Job: a push key on the face of a toy remote, which passes a thumb's press to a switch on the board below.

Heights count from the remote's outer face, up positive. The face is 1.5 mm thick and has a round hole of 6.6 mm, chamfered to 7.2 mm on its inside. The switch's plunger, 3.4 mm across, is centred under the hole with its top at −3.4 mm. It moves 0.25 mm and returns by its own spring. The switch's body starts at −4.8 mm.

The key drops into the upturned shell before the board and must not fall out of the finished remote. It must not hold the switch down when untouched. Thumbs may press with 20 N. Each year takes 800,000.

The shell and the board can trap the key between them, so it needs no fastening. It is a single ABS moulding with a 7.8 mm flange, 0.6 mm wider than the chamfered mouth of the hole, and cannot leave outward. The flange's top lies at −1.7 mm, 0.2 mm below the shell, so the switch is never preloaded.

The cap is 6.2 mm across, with 0.2 mm of play all round, and stands 1.2 mm proud with a 0.7 mm round for the thumb.

A solid key would sink at its face, so I core it to 4 mm, which leaves a 1.1 mm wall and a 1.4 mm crown. From the crown a central foot of 1.8 mm reaches down to the plunger at −3.4 mm. At its slimmer end, 20 N gives about 9 MPa. The flange is 0.9 mm thick and stays more than 1.9 mm above the switch's body when pressed.

CAD program (CadQuery, mm):

```python
"""Face key. z points up, and the remote's outer face lies at z = 44."""

import math
import cadquery as cq

DRAFT = 1.0
KEY_PLAY = 0.2  # free travel of a key before it meets its switch
TACT_HEIGHT = 5
REMOTE_WALL = 1.5
REMOTE_TOP = 44
KEY_FLANGE = 0.9
FACE_KEY, FACE_KEY_FLANGE, FACE_KEY_TOP = 6.2, 7.8, 45.2
FACE_KEY_LOW = REMOTE_TOP - REMOTE_WALL - KEY_PLAY - KEY_FLANGE
REMOTE_BOARD, REMOTE_BOARD_LOW = 1.6, 34
REMOTE_BOARD_TOP = REMOTE_BOARD_LOW + REMOTE_BOARD


def slope(angle):
    return math.tan(math.radians(angle))


flange, foot_level = FACE_KEY_LOW + KEY_FLANGE, REMOTE_BOARD_TOP + TACT_HEIGHT
ceiling = FACE_KEY_TOP - 1.4
bore = (FACE_KEY - 2.2) / 2
foot_radius = 1.8 / 2 - (ceiling - foot_level) * slope(DRAFT)
top_radius = FACE_KEY / 2 - (FACE_KEY_TOP - flange) * slope(DRAFT)

# Half section, from the foot of the post out to the flange and up to the top
key = (
    cq.Workplane("XZ")
    .polyline(
        [
            (0, foot_level),
            (foot_radius, foot_level),
            (1.8 / 2, ceiling),
            (bore, ceiling),
            (bore, FACE_KEY_LOW),
            (FACE_KEY_FLANGE / 2, FACE_KEY_LOW),
            (FACE_KEY_FLANGE / 2, flange),
            (FACE_KEY / 2, flange),
            (top_radius, FACE_KEY_TOP),
            (0, FACE_KEY_TOP),
        ]
    )
    .close()
    .revolve(360, (0, 0, 0), (0, 1, 0))
    .faces(">Z")
    .edges()
    .fillet(0.7)
)

result = key
```
